Two terminals bring 12 V at 100 A through the top of an earthed steel case. Each needs a body that insulates its bolt from the sheet and holds it upright.

- Sheet: 2 mm thick, with a 20.5 mm round hole that has two flats 17.3 mm apart.
- Bolt: its hexagon head, 17 mm across flats and 6 mm high, rests on top. Under the head is a knurled neck, 10.4 mm in diameter and 12 mm long, then a 10 mm shank.
- Below the sheet a nut draws up an insulating washer, 30 mm across, and so clamps the sheet.
- The nuts are tightened from inside the case, with nobody holding the top. Nothing may turn.
- A cable lug lies on the bolt's head and reaches out over the case. It must stay well clear of the sheet.
- The second terminal stands 42 mm away, centre to centre.
- Sixty a year, indoors.

Acetal insulates, turns cleanly and is tough enough to take a pressed-in knurl. Sixty a year are turned from rod, and only the two flats of the spigot are milled.

The body is 37 mm across and 16 mm high. With the 6 mm bolt head on it, the cable lug lies 22 mm above the case. Outside, a leak would have to creep about 24 mm over the surface, from the head's corner to the sheet. At 42 mm between centres, 5 mm stays open between the two bodies.

The spigot below is 20 mm round with flats 17 mm apart, which lock in the sheet's hole. It is 1.8 mm deep in 2 mm of sheet, so the nut clamps the sheet and not the end of the spigot.

The bore is 10.2 mm. The bolt's 10.4 mm knurl bites into it, so the bolt can't turn in the body. The top edge is rounded to 1.5 mm.

The part in CadQuery (millimetres):

```python
"""Terminal insulator. Carries a 100 A terminal through the case's top; the flats of its spigot keep it from turning."""

import cadquery as cq

SHEET = 2
TERMINAL_D = 37
TERMINAL_H = 16
TERMINAL_SPIGOT = 20
TERMINAL_BORE = 10.2
TERMINAL_FLATS = 17

spigot = (
    cq.Workplane("XY")
    .circle(TERMINAL_SPIGOT / 2)
    .extrude(0.2 - SHEET)
    .intersect(cq.Workplane("XY").box(TERMINAL_FLATS, 2 * TERMINAL_SPIGOT, 2 * SHEET))
)

insulator = (
    cq.Workplane("XY")
    .circle(TERMINAL_D / 2)
    .extrude(TERMINAL_H)
    .faces(">Z")
    .edges()
    .fillet(1.5)
    .union(spigot)
    .cut(cq.Workplane("XY", origin=(0, 0, -SHEET)).circle(TERMINAL_BORE / 2).extrude(TERMINAL_H + SHEET))
)

result = insulator
```
